This rail stands between the motor and the gears of a pupil-built solar car. It holds the motor on one face and a gear pin on the other. Distances run from the driven axle, along the axle-height line.

What it meets:
- M4 frame screws at -42 and 56, with 10 mm spacers on both faces
- the 4 mm driven axle at 0, which must not touch
- a steel pin, 3 mm, fixed square at 14.5, with a 7 mm washer round it on the gear face
- the motor's 6.2 x 1.5 mm boss at 28, which centres it; its can has two M2.5 threads, 17 mm apart and 2 mm deep, at any angle
- a gear turning 0.5 mm off the gear face
- a deck from 63 onward, 8 mm over the axle line

A thumb on a wheel can push the rail sideways at 0 with 45 N, through a 6 mm sleeve. Sunlight and damp storage apply. Yearly need: 3,000.

The rail is a locating plate, so the hole sizes matter most. It is sawn from 16 x 3 mm ASA strip, from -49 to 63, and drilled.

The pin hole is reamed to 2.97 mm: 0.03 mm of interference stretches the plastic by 1 % and holds the pin without glue. The motor boss sits in 6.3 mm. The axle passes through 4.5 mm with room to spare.

With the gear only 0.5 mm away, the motor screws must be flush, so their 2.7 mm holes are countersunk to 5.6 mm. A 5 mm screw then puts 2 mm into the can. On the centre line one head would lie under the pin's washer. Turning the pair by 25° leaves 0.5 mm between them.

The side push is the weak point. 45 N gives 1,080 N mm at the axle hole, over 17.3 mm³: 63 MPa if the ends hinge, about 35 if the spacers clamp them stiffly. ASA yields near 45, so this needs a test.

CAD program (OpenSCAD, mm):

```openscad
// Middle rail.

$fn = 96;

GRID = 14;
STRIP_W = 16;
STRIP_T = 3;
PERFORATION = 3;
FIT_HOLE = 4.2;
FREE_HOLE = 4.5;
LEAD_IN = 0.3;
CROSS_X = [-3 * GRID, 4 * GRID];
SPARE_X = -GRID;
MOTOR_X = 2 * GRID;
RAIL_X0 = CROSS_X[0] - GRID / 2;
MIDDLE_RAIL_L = 8 * GRID;
PIN_PRESS = 2.97;
FRONT_BOSS_HOLE = 6.3;
MOTOR_SCREW_R = 8.5;
MOTOR_SCREW_HOLE = 2.7;
MOTOR_SCREW_SINK = 5.6;
MOTOR_SCREW_ANGLE = 25;  // turned clear of the gear pin
MODULE = 0.5;
SMALL_TEETH = 18;
AXLE_TEETH = 40;
PIN_X = MODULE * (SMALL_TEETH + AXLE_TEETH) / 2;
SPARE_HOLES = [[SPARE_X, PERFORATION]];
CROSS_SEATS = [for (x = CROSS_X) [x, FIT_HOLE]];
MIDDLE_SEATS = concat(CROSS_SEATS, [[0, FREE_HOLE], [PIN_X, PIN_PRESS], [MOTOR_X, FRONT_BOSS_HOLE]]);
eps = 0.01;


module hole(d) {
    translate([0, 0, -eps])
        cylinder(h = STRIP_T + 2 * eps, d = d);
}

// A hole with a 90 degree countersink, sink wide at the top of the strip.
module countersunk_hole(d, sink) {
    depth = (sink - d) / 2;
    hole(d);
    translate([0, 0, STRIP_T - depth])
        cylinder(h = depth + eps, r1 = d / 2, r2 = sink / 2 + eps);
}

// A length of strip from x0, flat on z = 0, with holes [x, diameter] on its centre line. Seats are holes with a lead-in on top.
module drilled_strip(x0, length, holes, seats = []) {
    difference() {
        translate([x0, -STRIP_W / 2, 0])
            cube([length, STRIP_W, STRIP_T]);
        for (h = holes)
            translate([h[0], 0, 0])
                hole(h[1]);
        for (s = seats)
            translate([s[0], 0, 0])
                countersunk_hole(s[1], s[1] + 2 * LEAD_IN);
    }
}


difference() {
    drilled_strip(RAIL_X0, MIDDLE_RAIL_L, SPARE_HOLES, MIDDLE_SEATS);
    translate([MOTOR_X, 0, 0])
        for (s = [-1, 1])
            rotate([0, 0, MOTOR_SCREW_ANGLE])
                translate([s * MOTOR_SCREW_R, 0, 0])
                    countersunk_hole(MOTOR_SCREW_HOLE, MOTOR_SCREW_SINK);
}
```
